A mains surge board sits low in an earthed steel case, and a loose lead or a burst component must not reach the steel floor or the bus wires beside it. Design the barrier. Its datum is the floor's upper face, under the middle of the board. The board is 170 × 34 mm with its underside 6.5 mm up, on four round standoffs of 5.4 mm at x = ±75, y = ±12 mm. Its tallest parts reach 33 mm.

The barrier goes in from above before the board does, past a steel lip whose edge is 19 mm in front of the middle. Behind, the nearest bus metal is 19.6 mm from the middle. The cover is 40 mm up. Some parts on the board can reach 115 °C before they are cut off, though they don't touch the barrier. One per unit, 30,000 a year.

Flame-retardant polycarbonate film, 0.5 mm thick, insulates, stands the warmth near the board and keeps a fold. It is cut on a steel-rule die, folded warm over a form and stuck to the floor.

The shape is a trough. Its base covers the floor under the board, and its two long sides rise to 34 mm, 1 mm above the tallest parts. It is 37 mm wide outside, which passes the steel lip with 0.5 mm to spare, stays 1.1 mm off the bus metal and leaves 1 mm along each edge of the board. The folds have a 1 mm inside radius.

At 178 mm long it runs 4 mm past the board at each end. The ends stay open, so it needs only two folds and leads can leave there. Four 6 mm holes drop over the standoffs with 0.3 mm of play all round and locate the sheet while it is stuck down.

CAD program (CadQuery, mm):

```python
"""Insulating sheet."""

import cadquery as cq

BOARD_L = 170
BOARD_W = 34
BOARD_HOLES = [(i * (BOARD_L / 2 - 10), j * (BOARD_W / 2 - 5)) for i in (-1, 1) for j in (-1, 1)]
FILM, FILM_R, FILM_L, FILM_W, FILM_H, FILM_HOLE = 0.5, 1, BOARD_L + 8, BOARD_W + 3, 34, 6

inside = (
    cq.Workplane("XY", origin=(0, 0, FILM))
    .box(FILM_L, FILM_W - 2 * FILM, FILM_H - FILM, centered=(True, True, False))
    .faces("<Z").edges("|X").fillet(FILM_R)
)

sheet = (
    cq.Workplane("XY")
    .box(FILM_L, FILM_W, FILM_H, centered=(True, True, False))
    .faces("<Z").edges("|X").fillet(FILM_R + FILM)
    .cut(inside)
    .faces("<Z").workplane(origin=(0, 0, 0))
    .pushPoints(BOARD_HOLES)
    .hole(FILM_HOLE)
)

result = sheet
```
